- A hand presses this plate to drive a stack of pipette tips down a sleeve, 28 mm a stroke, seven strokes, 40 N at most. Fingers must not touch the tips.
- Datum: the plane of the 96 tip mouths it lies on. They are 7.2 mm inside and 8.7 mm outside, on a 9 mm grid, 12 x 8, centred.
- It starts above the sleeve, under a cap with 8.3 mm of headroom over the datum, and must find its way past a sloping ledge into a guide of 120.4 x 82.4 mm.
- The guide's long walls have dimples at x = ±55.4 mm, 5.5 mm wide and 0.9 mm high, every 28 mm. The plate should click past them and not fall back out of an empty sleeve.
- The short walls have dimples at y = ±37 mm, 3.5 mm wide and 0.6 mm high, to be missed.
- 300,000 needed a year.

The plate must load all 96 mouths evenly, so its underside is flat and its stiffness stands on top: 6 mm webs round bays of 2 x 2 tips on a 1.5 mm plate. Standing 7.5 mm above the mouths, it leaves 0.8 mm under the cap. It is injection-moulded polypropylene, which flexes well enough for the sprung corners.

Each corner has a finger 20 mm long and 2 mm wide, freed by a slot. Its nib stands out 0.3 mm, to 81.6 mm across, while the dimples leave 80.6 mm. So a finger gives by 0.5 mm at each dimple and catches there if the empty sleeve is turned over. The plate is 119 mm long only over its middle 68 mm, which keeps it off the short walls' dimples.

Four hollow bosses, 6.8 mm across, sit in the corner tips and centre the plate. Its lower edge is bevelled 0.9 mm at 45° to lead it past the ledge. The webs are 1.3 mm thick at the foot and taper for the draw.

The model, in FreeCAD:

```python
"""Push plate."""

from math import radians, tan
import FreeCAD as App
import Part
from FreeCAD import Vector

grid, columns, rows = 9, 12, 8  # ANSI/SLAS 4 well positions, 99 x 63
wall = 1.2
deck_l = 119
deck_w = 81
mouth_d = 7.2  # socket for a 1000 uL pipette shaft
plate_t = 1.5
plate_web_h = 6
web_t, web_draft, root_r, bay = 1.3, 0.5, 0.2, 2  # its webs run round bays of 2 x 2 tips
plate_lead, plate_lead_angle, plate_end_w = 0.9, 45, 68  # the lead-in takes it past the sleeve's upper ledge
finger_x, finger_l, finger_w, finger_gap, nib_l, nib_h = 58, 20, 2, 1.5, 5, 0.3
finger_y = (deck_w - finger_gap) / 2 - finger_w
boss_d, boss_h, boss_draft = mouth_d - 0.4, 2.5, 10


def slope(angle):
    return tan(radians(angle))


def spots(dx, dy, nx, ny):
    """The points of a grid centred on the origin."""
    return [
        Vector((i - (nx - 1) / 2) * dx, (j - (ny - 1) / 2) * dy, 0)
        for i in range(nx)
        for j in range(ny)
    ]


def frustum(l1, w1, l2, w2, height):
    """A centred block, l1 x w1 at z = 0 and l2 x w2 at the top."""
    block = Part.makeWedge(
        -l1 / 2, 0, -w1 / 2, -w2 / 2, -l2 / 2,
        l1 / 2, height, w1 / 2, w2 / 2, l2 / 2,
    )
    block.rotate(Vector(0, 0, 0), Vector(1, 0, 0), 90)
    return block


def webs(z, height):
    """A grid of webs that stands on a plate at z."""
    lean = height * slope(web_draft)
    length, width = columns * grid + web_t, rows * grid + web_t
    corner_r = root_r + web_t
    inner_l, inner_w = length - 2 * corner_r, width - 2 * corner_r

    # two crossed blocks, with a quarter of a cone in each corner
    pieces = [frustum(inner_l, width, inner_l, width - 2 * lean, height)]
    for i, (sx, sy) in enumerate([(1, 1), (-1, 1), (-1, -1), (1, -1)]):
        centre = Vector(sx * inner_l / 2, sy * inner_w / 2, 0)
        corner = Part.makeCone(corner_r, corner_r - lean, height, centre, Vector(0, 0, 1), 90)
        corner.rotate(centre, Vector(0, 0, 1), 90 * i)
        pieces.append(corner)
    lattice = frustum(length, inner_w, length - 2 * lean, inner_w, height)
    lattice = lattice.multiFuse(pieces).removeSplitter()

    floor = bay * grid - web_t
    opening = floor + 2 * lean
    pocket = frustum(floor, floor, opening, opening, height)
    edges = [e for e in pocket.Edges if e.CenterOfMass.z < height - 0.01]  # all but the rim
    pocket = pocket.makeFillet(root_r, edges)
    bays = [pocket.translated(p) for p in spots(bay * grid, bay * grid, columns // bay, rows // bay)]
    return lattice.cut(bays).translated(Vector(0, 0, z))


def slab(length, width, x=0):
    """A rectangular piece of the plate, with the lead-in round its lower edge."""
    inset = 2 * plate_lead * slope(plate_lead_angle)
    lead = frustum(length - inset, width - inset, length, width, plate_lead)
    base = Part.makeBox(length, width, plate_t - plate_lead, Vector(-length / 2, -width / 2, plate_lead))
    return base.fuse(lead).translated(Vector(x, 0, 0))


corner_wells = spots((columns - 1) * grid, (rows - 1) * grid, 2, 2)

plate = slab(deck_l, plate_end_w).fuse(slab(2 * finger_x, deck_w))
for side in (-1, 1):  # nibs at the ends of the fingers
    plate = plate.fuse(slab(nib_l, deck_w + 2 * nib_h, side * (finger_x - nib_l / 2)))
plate = plate.removeSplitter()

# slots free the fingers
slot_r = finger_gap / 2
slot_x = finger_l - slot_r
a, b = Vector(-slot_x, -slot_r, 0), Vector(slot_x, -slot_r, 0)
c, d = Vector(slot_x, slot_r, 0), Vector(-slot_x, slot_r, 0)
outline = Part.Wire([
    Part.LineSegment(a, b).toShape(),
    Part.Arc(b, Vector(finger_l, 0, 0), c).toShape(),
    Part.LineSegment(c, d).toShape(),
    Part.Arc(d, Vector(-finger_l, 0, 0), a).toShape(),
])
slot = Part.Face(outline).extrude(Vector(0, 0, plate_t))
slots = [slot.translated(p) for p in spots(2 * finger_x, 2 * finger_y, 2, 2)]
plate = plate.cut(slots).fuse(webs(plate_t, plate_web_h)).removeSplitter()

# hollow bosses centre it in the corner tips
down = Vector(0, 0, -1)
boss_r = boss_d / 2
boss = Part.makeCone(boss_r, boss_r - boss_h * slope(boss_draft), boss_h, Vector(0, 0, 0), down)
hollow_r = boss_r - wall
hollow_h = plate_t + boss_h - wall
hollow = Part.makeCone(
    hollow_r, hollow_r - hollow_h * slope(boss_draft), hollow_h, Vector(0, 0, plate_t), down
)
bosses = [boss.translated(p) for p in corner_wells]
hollows = [hollow.translated(p) for p in corner_wells]
plate = plate.multiFuse(bosses).cut(hollows).removeSplitter()

result = plate
Part.show(result)
```
